Design the rigid body of a suction cup that lifts oily sheet metal. Heights are from the free rubber lip: a rubber sealing ring of 230 mm is stretched onto the body and grips it at 170 mm diameter between 19 and 26 mm; a 24.8 mm steel ball, from which the cup hangs and on which it tilts, has its centre at 48 mm and is held down by a 54 mm retainer at 52 mm with four M5 screws on a 40 mm circle. A G1/4 valve leads the vacuum away from the top, and a second such port is wanted as a spare. The ball pulls with 817 N at the rated load, the vacuum reaches 90 kPa, and 1,200 bodies are needed a year.

The body is a dish with a tall hub, and 1,200 a year pay for a metal die. I cast it in A356 with the ribs upward and 3 degrees of draft, then machine the underside, the rim, the socket and the threads.

The floor is 6 mm thick. Taken as a plain disc of 85 mm radius that rests on its rim, it sees about 22 MPa at 90 kPa. Four tapered ribs, 6 mm at their crest, tie the 52 mm hub to the rim and stiffen it against the ball's pull.

- Rim: a turned groove, 170 mm across and 7 mm wide, holds the ring. The flange below it is 180 mm and the one above 184 mm, so the ring stretches on from below and stops against the larger one.
- Socket: a 25 mm bore with a conical floor centres the ball and lets it drop 0.2 mm below its working height, so that it is not jammed.
- Ports: two raised bosses, 58 mm from the centre, give G1/4 a full 12 mm of thread. The ribs stand at 45 degrees to them.

CAD program (CadQuery, mm):

```python
"""Cup plate."""

import math
import cadquery as cq

# thread: diameter, pitch
M5 = (5, 0.8)
G14 = (13.16, 1.337)
TAP_DRILL = {M5: 4.2, G14: 11.8}


def tapped(at, thread, length, depth):
    return at, TAP_DRILL[thread], depth, thread, length


def tapped_through(at, thread, wall):
    _, pitch = thread
    return tapped(at, thread, wall + 2 * pitch, wall + 4 * pitch)


CUP_D = 230
PLATE_Z, FLOOR_Z, RIM_Z, RIM_IN_D, RIM_D, UNDER_RIM_D = 13, 19, 31, 160, 184, 180
RIM_GROOVE_D = 170
RIM_GROOVE_Z = 19
RIM_GROOVE_W = 7
CUP_HUB_D, CUP_HUB_Z, DRAFT, CAST_R = 52, 52, 3, 2
RIBS, RIB_T, RIB_HIGH, RIB_LOW = 4, 6, 50, 27
CUP_PORT_R, CUP_BOSS_D, CUP_BOSS_Z = 58, 26, 25
BALL_D = 24.8
BALL_Z = 48
SOCKET_D = 25
SOCKET_PLAY = 0.2
RETAINER_PCD = 40
RETAINER_XY = [(RETAINER_PCD / 2 * a, RETAINER_PCD / 2 * b) for a, b in ((1, 0), (0, 1), (-1, 0), (0, -1))]
DRILL_POINT = math.radians(59)
SOCKET_DEPTH = CUP_HUB_Z - BALL_Z + SOCKET_PLAY + BALL_D / 2 / math.sin(DRILL_POINT) - SOCKET_D / 2 / math.tan(DRILL_POINT)
SOCKET = ((0, 0, CUP_HUB_Z), SOCKET_D, SOCKET_DEPTH, None, 0)
CUP_SCREW_HOLES = [tapped((x, y, CUP_HUB_Z), M5, 14, 17) for x, y in RETAINER_XY]
CUP_PORTS = [tapped_through((s * CUP_PORT_R, 0, CUP_BOSS_Z), G14, CUP_BOSS_Z - PLATE_Z) for s in (1, -1)]  # hose, and plugged spare


def turned(points, at=(0, 0, 0)):
    """A round piece from its half section, as radius and height."""
    return cq.Workplane("XZ", origin=at).polyline(points).close().revolve(360, (0, 0, 0), (0, 1, 0))


def groove(inner, outer, z, width):
    return cq.Workplane("XY", origin=(0, 0, z)).circle(outer / 2).circle(inner / 2).extrude(width)


def drill(body, holes):
    for at, d, depth, thread, thread_depth in holes:
        r, point = d / 2, d / 2 / math.tan(DRILL_POINT)
        mouth = [(r, 0)]
        if thread:
            thread_r = thread[0] / 2
            mouth = [(thread_r, 0), (thread_r, -thread_depth), (r, -thread_depth)]
        body = body.cut(turned([(0, 0), *mouth, (r, -depth), (0, -depth - point)], at))
    return body


def cup_plate_body():
    """The ribbed dish with hub and port bosses."""
    lean = math.tan(math.radians(DRAFT))
    rim, hub, dish = RIM_D / 2, CUP_HUB_D / 2, RIM_IN_D / 2
    body = turned([
        (0, PLATE_Z), (rim, PLATE_Z), (rim, RIM_Z), (dish, RIM_Z), (dish - lean * (RIM_Z - FLOOR_Z), FLOOR_Z),
        (hub + lean * (CUP_HUB_Z - FLOOR_Z), FLOOR_Z), (hub, CUP_HUB_Z), (0, CUP_HUB_Z),
    ])

    def rib_end(z):
        root = RIB_T / 2 + lean * (z - FLOOR_Z + 1)
        return [(-root, FLOOR_Z - 1), (root, FLOOR_Z - 1), (RIB_T / 2, z), (-RIB_T / 2, z)]

    inner, outer = hub - 2, dish + 1
    rib = (
        cq.Workplane("YZ")
        .workplane(offset=inner)
        .polyline(rib_end(RIB_HIGH))
        .close()
        .workplane(offset=outer - inner)
        .polyline(rib_end(RIB_LOW))
        .close()
        .loft(ruled=True)
    )
    for k in range(RIBS):
        body = body.union(rib.rotate((0, 0, 0), (0, 0, 1), (k + 0.5) * 360 / RIBS))

    boss_h = CUP_BOSS_Z - FLOOR_Z
    for s in (-1, 1):
        boss = cq.Solid.makeCone(CUP_BOSS_D / 2 + lean * boss_h, CUP_BOSS_D / 2, boss_h, cq.Vector(s * CUP_PORT_R, 0, FLOOR_Z))
        body = body.union(cq.Workplane(obj=boss))

    return body.edges().filter(lambda edge: abs(edge.BoundingBox().zmin - FLOOR_Z) < 0.01).fillet(CAST_R)


plate = (
    cup_plate_body()
    .cut(groove(RIM_GROOVE_D, CUP_D, RIM_GROOVE_Z, RIM_GROOVE_W))
    .cut(groove(UNDER_RIM_D, CUP_D, PLATE_Z, RIM_GROOVE_Z - PLATE_Z))
)
result = drill(plate, [SOCKET, *CUP_PORTS, *CUP_SCREW_HOLES])
```
